The motor-side half of a drive wheel's fixed axle links a wheel bearing to the gear housing. Gear stages on both sides share one grease filling. Stations are from the tread's middle; angles from the floor direction.

- Other half, at 12: three M10 screws at radius 57, 0°/120°/240°.
- Planet pins: 20 mm, entering 13 mm at 12, radius 54, 60°/180°/300°.
- Wheel bearing: 140 mm bore, 12 to 36, 18.9 kN.
- Seal: for a 150 mm land, 38 to 50, with its lip at 41.4, fitted from the 12 end. The turning cover ends at 50, the hub's 222 mm bore at 55.
- Inside: bearing 72 × 12 from 30, kept by a circlip; a 112 mm carrier disc turns from 51 to 61, and its pins' heads stand out to 49.
- Housing, at 61, radius 98: ten M8 every 30° from 45°, 8 mm dowels at 90° and 270°; O-ring of 162 mm bore and 1.5 mm cord.
- Toward the floor: 105 mm at most.
- 200 yearly.

This is a stepped sleeve with a flange, turned from quenched and tempered 42CrMo4 tube. Outside it steps from the 140 mm bearing seat over a lead-in cone to a ground 150 mm seal land. The flange, 214 mm across and 9 mm thick, starts at 52. It clears the turning cover by 2 mm and the hub's bore by 4 mm, and takes the M8 threads.

Inside, a 72 mm bore with a circlip groove holds the carrier's bearing, and a 128 mm room leaves 8 mm round the carrier. The wall between room and seal land is 11 mm. 

Six 14 mm ports join the two gear stages into one sump. A round flange would reach 107 mm toward the floor, so a flat cuts it at 85 mm. The O-ring groove lies inside the ring of screws, so grease can't reach their threads.

The part in FreeCAD (millimetres):

```python
"""Motor axle. Its z = 0 is station 12; z runs toward the gear housing, and x toward the floor."""

import math
import FreeCAD as App
import Part
from FreeCAD import Vector

PITCH = {3: 0.5, 5: 0.8, 6: 1, 8: 1.25, 10: 1.5}
TAP_DRILL = {3: 2.5, 5: 4.2, 6: 5, 8: 6.8, 10: 8.5}
EDGE, LEAD_IN = 0.5, 1
DOWEL = 8
O_GROOVE_W = 2
O_GROOVE_DEPTH = 1.2
MAIN_BORE, MAIN_WIDTH = 140, 24  # 61928-2RS, with C3 clearance, since its outer ring sits tight in the turning cover
SUN_2 = (2, 18)  # module, teeth
PLANET_2 = (2, 36)
RING_2_X = -20
RING_2_W = 32
JOINT_X = RING_2_X + RING_2_W  # where the axle halves meet
PIN_2_HOLE = 20
PIN_2_AXLE = 13
PLANET_ANGLES, POST_ANGLES = (60, 180, 300), (0, 120, 240)
RING_1_X = 61
CARRIER_BEARING_OUTSIDE, CARRIER_BEARING_WIDTH, CARRIER_BEARING_X = 72, 12, 30  # 61910, open, with C4 clearance, since the sun pressed into the carrier swells the inner ring's seat
AXLE_BOLT_R = 57
AXLE_THREAD = 19
AXLE_BORE, AXLE_ROOM, AXLE_ROOM_X, AXLE_FLANGE, AXLE_FLANGE_X = 66, 128, 47.5, 214, 52
PORT_D, PORT_R, PORT_BESIDE_POST = 14, 55, 23  # six ports make one sump of both stages
HUB_SEAL_BORE = 150
AXLE_CONE = (147, 4)
FLAT = 85
FLANGE_D = 264
CASE_SCREW_R = 98
CASE_SCREW_ANGLES = range(45, 316, 30)
CASE_DOWEL_ANGLES = (90, 270)
CASE_O_RING = 162
CLIP_72_GROOVE, CLIP_72_SLOT = 75, 2.65


def pitch_radius(gear):
    module, teeth = gear
    return module * teeth / 2


def polar(radius, angles):
    return [Vector(radius * math.cos(math.radians(a)), radius * math.sin(math.radians(a)), 0) for a in angles]


ORBIT_2 = pitch_radius(SUN_2) + pitch_radius(PLANET_2)
CASE_SCREWS_AT, CASE_DOWELS_AT = polar(CASE_SCREW_R, CASE_SCREW_ANGLES), polar(CASE_SCREW_R, CASE_DOWEL_ANGLES)
PORTS_AT = polar(PORT_R, [post + way * PORT_BESIDE_POST for post in POST_ANGLES for way in (-1, 1)])
PINS_2_AT = polar(ORBIT_2, PLANET_ANGLES)
AXLE_BOLTS_AT = polar(AXLE_BOLT_R, POST_ANGLES)


def profile(origin, *corners):
    """The (radius, z) points of a turned section, from its corners (diameter, station, chamfer if any)."""
    sharp, points = [(c[0] / 2, c[1] - origin) for c in corners], []
    for k, (corner, p) in enumerate(zip(corners, sharp)):
        if len(corner) == 2:
            points.append(p)
            continue
        for q in (sharp[k - 1], sharp[(k + 1) % len(sharp)]):
            share = corner[2] / math.dist(p, q)
            points.append((p[0] + share * (q[0] - p[0]), p[1] + share * (q[1] - p[1])))
    return points


def turned(points):
    """The solid of a turned section."""
    corners = [Vector(r, 0, z) for r, z in points]
    face = Part.Face(Part.makePolygon(corners + corners[:1]))
    return face.revolve(Vector(0, 0, 0), Vector(0, 0, 1), 360)


def band(bore, outside, start, width):
    """A plain ring."""
    return turned(profile(0, (bore, start), (outside, start), (outside, start + width), (bore, start + width)))


def o_groove(ring, start):
    """The groove in a face for an O-ring of that bore."""
    return band(ring, ring + 2 * O_GROOVE_W, start, O_GROOVE_DEPTH)


def tapped(size, depth, at):
    """A blind thread, drilled three pitches deeper."""
    thread = Part.makeCylinder(size / 2, depth, at)
    return thread.fuse(Part.makeCylinder(TAP_DRILL[size] / 2, depth + 3 * PITCH[size], at))


LAND_X = JOINT_X + MAIN_WIDTH
CARRIER_BEARING_END = CARRIER_BEARING_X + CARRIER_BEARING_WIDTH
MOTOR_AXLE = profile(JOINT_X, (AXLE_BORE, JOINT_X, EDGE), (MAIN_BORE, JOINT_X, LEAD_IN), (MAIN_BORE, LAND_X), (AXLE_CONE[0], LAND_X), (HUB_SEAL_BORE, LAND_X + AXLE_CONE[1]),
                     (HUB_SEAL_BORE, AXLE_FLANGE_X), (AXLE_FLANGE, AXLE_FLANGE_X, EDGE), (AXLE_FLANGE, RING_1_X, EDGE), (AXLE_ROOM, RING_1_X, EDGE),
                     (AXLE_ROOM, AXLE_ROOM_X), (CARRIER_BEARING_OUTSIDE, AXLE_ROOM_X, EDGE), (CARRIER_BEARING_OUTSIDE, CARRIER_BEARING_X), (AXLE_BORE, CARRIER_BEARING_X))
PIN_HOLE_ROOM = 1.5  # a pin stops this far short of its hole's end

length = RING_1_X - JOINT_X
axle = turned(MOTOR_AXLE)
axle = axle.cut(band(AXLE_BORE, CLIP_72_GROOVE, CARRIER_BEARING_END - JOINT_X, CLIP_72_SLOT))
axle = axle.cut(o_groove(CASE_O_RING, length - O_GROOVE_DEPTH))

# The flat that keeps the gear housing clear of the floor
axle = axle.cut(Part.makeBox(FLANGE_D, FLANGE_D, FLANGE_D, Vector(FLAT, -FLANGE_D / 2, -FLANGE_D / 2)))

holes = [Part.makeCylinder(PIN_2_HOLE / 2, PIN_2_AXLE + PIN_HOLE_ROOM, p) for p in PINS_2_AT]
holes += [Part.makeCylinder(PORT_D / 2, length, p) for p in PORTS_AT]
holes += [tapped(10, AXLE_THREAD, p) for p in AXLE_BOLTS_AT]
holes += [Part.makeCylinder(8 / 2, length, p) for p in CASE_SCREWS_AT]
holes += [Part.makeCylinder(DOWEL / 2, length, p) for p in CASE_DOWELS_AT]
axle = axle.cut(holes)

result = axle
Part.show(result)
```
